- Ties the front and rear landing legs on one side of a spraying drone.
- Datum: the midpoint between the two legs, 15 above the ground.
- Leg ends: horizontal tubes, 16 outside and 13 inside, in line, opening toward each other at 137 from the datum. Each is straight inside up to 204, then bends.
- A horizontal 3.4 mm hole crosses each leg 143 from the datum.
- Worst load: half of a 26 kg aircraft at 3 g, 383 N, on a ridge at mid-length.
- Mud, stubble and chemical spray.
- It must come off for repair. 600 a year.

The leg ends are sockets already, so a straight tube that slides into them is enough. I saw it from 12.7 x 1.5 mm 6061-T6 tube, drill two holes and anodise it. The diameter leaves 0.3 mm of play in the legs.

It is 370 mm long. Each end reaches 48 mm into its leg and stops 19 mm short of the bend. Cross holes of 3.4 mm at ±143 mm line up with those in the legs, so one screw at each end holds it. It can't slide out between standing legs: it would have to move 48 mm, and has 19. For a repair, prop up the aircraft and its tank with the skids 60 mm off the ground. Take out the skid's two screws and the one at the top of each of its legs, and loosen the two clamps that tie these legs to the tank's hanger. Then draw both legs down together with the skid, 49 mm to clear the clamps, and pull them off its ends.

On a ridge, with free ends, the moment is 383 x 0.274 / 4 = 26 N·m. The tube's modulus is 133 mm³, so that is 198 MPa, 16% over the 170 MPa that 6063-T6 is guaranteed to bear before it yields. The 48 mm of insertion can't be counted on to lower it: the legs' ends are springy, and the same load tips them the same way as the skid's ends. So a skid of 6063-T6 could stay bent after the worst load. That is why I take 6061-T6, which bears at least 240 MPa and leaves a fifth in hand. A skid bent by a bad landing is cheap to replace.

The model, in CadQuery:

```python
"""Skid."""

import cadquery as cq

CLEAR = {3: 3.4, 4: 4.5, 5: 5.5}
SKID_D = 12.7  # 6061-T6 tube: 6063-T6 could stay bent after the worst load
SKID_WALL = 1.5
SKID_L = 370
SKID_SCREW_Y = 143

screw_holes = (
    cq.Workplane("YZ")
    .pushPoints([(s * SKID_SCREW_Y, 0) for s in (1, -1)])
    .circle(CLEAR[3] / 2)
    .extrude(SKID_D, both=True)
)

skid = (
    cq.Workplane("XZ")
    .circle(SKID_D / 2)
    .circle(SKID_D / 2 - SKID_WALL)
    .extrude(SKID_L / 2, both=True)
    .cut(screw_holes)
)

result = skid
```
